This pinion takes the drive from a small servo motor to the first wheel of its gear train. Heights are from the motor's front face.

- Motor shaft: nominally 1.5 mm, sold 0.005 to 0.010 mm under size, plain, ending at 3.8 mm. A pilot round it stands 0.8 mm high.
- Wheel: stainless steel, module 0.3, 48 teeth, profile shift −0.35, axis 9.0 mm away, teeth from 2.35 to 3.75 mm.
- Surroundings: the pinion is fitted to the motor first and then passes up a 5.0 mm bore, in which it runs. The bore is closed at 4.2 mm.

It turns at up to 27,200 rpm, reverses constantly, and carries 9.1 mN·m at stall. It runs in grease. We need 1,200 a year.

At 9.0 mm centres the wheel calls for 12 teeth. With a shift of +0.35 they keep full roots, and the tips come to 4.41 mm, which passes the 5.0 mm bore with 0.3 mm all round.

There is no flat on the shaft, so the torque goes through a press fit. I ream the bore to 1.48 mm H6. On a shaft of 1.490 to 1.495 mm that is 0.004 to 0.015 mm tight. Brass suits this: it yields a little round the bore at the tight limit, where 0.79 mm of wall remains under the teeth, and it runs well against stainless steel. I estimate a grip of at least four times the stall torque.

The pinion is turned and hobbed from bar, 2.4 mm long. It ends flush with the shaft and covers the wheel's full face, and the extra length below adds grip.

The model, in CadQuery:

```python
"""Motor pinion, from its lower face up, which lies 1.4 over the motor's front face; motor_pinion_z counts from the servo's base, 21.6 below that front face."""

import math
import cadquery as cq

stages = [(0.3, 12, 48, 0.35), (0.3, 16, 44, 0.2), (0.4, 11, 34, 0.4), (0.5, 10, 32, 0.4)]
pinions = [(module, pinion, shift) for module, pinion, _, shift in stages]
backlash = {0.3: 0.012, 0.4: 0.01, 0.5: 0.01}  # off each tooth, by module
motor_pinion_z, motor_pinion_bore = (23.0, 25.4), 1.48  # tight on the motor's shaft, which is sold 0.005 to 0.01 under its size


def tip_d(gear):
    module, teeth, shift = gear
    return module * (teeth + 2 + 2 * shift)


def polar(radius, degrees):
    return radius * math.cos(math.radians(degrees)), radius * math.sin(math.radians(degrees))


def teeth_outline(gear):
    """Involute teeth of 20 degrees with round roots, the first on +X."""
    module, teeth, shift = gear
    alpha, step = math.radians(20), 360 / teeth
    pitch_r = module * teeth / 2
    base_r, tip_r = pitch_r * math.cos(alpha), tip_d(gear) / 2
    bottom_r = tip_r - 2.25 * module
    start_r = max(base_r, bottom_r + 0.4 * module)
    middle_r = (start_r + tip_r) / 2
    thickness = module * (math.pi / 2 + 2 * shift * math.tan(alpha)) - backlash[module]

    def half(r):
        roll = math.acos(min(base_r / r, 1))
        return math.degrees(thickness / (2 * pitch_r) + math.tan(alpha) - alpha - math.tan(roll) + roll)

    outline = cq.Workplane("XY").moveTo(*polar(start_r, -half(start_r)))
    for k in range(teeth):
        a = k * step
        outline = (
            outline
            .threePointArc(polar(middle_r, a - half(middle_r)), polar(tip_r, a - half(tip_r)))
            .threePointArc(polar(tip_r, a), polar(tip_r, a + half(tip_r)))
            .threePointArc(polar(middle_r, a + half(middle_r)), polar(start_r, a + half(start_r)))
            .threePointArc(polar(bottom_r, a + step / 2), polar(start_r, a + step - half(start_r)))
        )
    return outline.close()


gear = pinions[0]
heights = motor_pinion_z
bore = motor_pinion_bore

result = (
    teeth_outline(gear)
    .extrude(heights[1] - heights[0])
    .faces(">Z")
    .workplane(origin=(0, 0, 0))
    .hole(bore)
)
```
